We need the magnetic core for an M30 proximity switch. It directs a coil's field forward through a plastic cap, to sense steel at 14 mm. The coil runs at 420 kHz and the whole sensor has 1 mA when off, so losses must be very small.

Take the core's flat rear face as datum; everything is coaxial.

- Cap: inner floor 8.4 mm ahead, bore 22.8 mm there and slightly wider behind.
- Wound bobbin: 19 mm outside, 11 mm bore, from 2.4 to 7.8 mm ahead. Its rear flange has two opposite notches, 3 mm wide, in to radius 6.7 mm. Both 0.75 mm litz leads leave rearward through one.
- Board holder: a 4.6 mm peg enters 4 mm from behind; its 9 mm flange sits on the datum.
- Copper shield: 19.6 mm inside, starts at the datum.

The core is lowered into liquid resin, which must rise through it. Expect -30 to +85 °C and 80 g knocks. Yearly need: 50,000.

The field has to go forward, so the core is a pot: a centre post, a back and a rim, open at the front. MnZn ferrite carries a 420 kHz field with little loss, where solid steel would waste it in eddy currents.

It is dry-pressed and fired. Groove, hole and slots all run along the axis, so one pressing direction forms them.

Fired sizes stray by about 2%, and the fits allow for that. The 22 mm outside may grow to 22.44 in the 22.8 bore, and the 8 mm height to 8.16 in 8.4. The 10.6 mm post stays under the bobbin's 11, and the 5 mm hole clears the 4.6 peg. The groove is 19.6 mm across and 5.6 deep.

Two 3 mm slots are open to the rim, so the leads are laid in from the side. They reach in to radius 6.4, 0.3 deeper than the bobbin's notch, which keeps the inner lead off the ferrite's edge. Resin rises through both.

The model, in OpenSCAD:

```openscad
// Pot core. z = 0 is its open front; the flat rear face, the datum, is at z = core_h.

$fn = 96;

core_d = 22;
core_h = 8;
core_hole = 5;
core_chamfer = 0.4;
groove_d = 19.6;
post_d = 10.6;
groove_h = 5.6;
lead_slot_w = 3;
lead_slot_r = 6.4;    // deeper than the bobbin's notch, so that the start lead isn't bent over ferrite

eps = 0.01;

// A half section, from [diameter, z] corners, ready to revolve about z.
module section(points) {
    polygon([for (p = points) [p[0] / 2, p[1]]]);
}

// A radial slot with round ends, from lead_slot_r out past the rim.
module lead_slot() {
    hull()
        for (x = [lead_slot_r + lead_slot_w / 2, core_d - lead_slot_w / 2])
            translate([x, 0])
                circle(d = lead_slot_w);
}

difference() {
    rotate_extrude()
        section([
            [core_hole, 0], [post_d, 0], [post_d, groove_h], [groove_d, groove_h], [groove_d, 0],
            [core_d - 2 * core_chamfer, 0], [core_d, core_chamfer], [core_d, core_h], [core_hole, core_h]
        ]);

    translate([0, 0, -eps])
        linear_extrude(core_h + 2 * eps)
            for (a = [90, 270])
                rotate(a)
                    lead_slot();
}
```
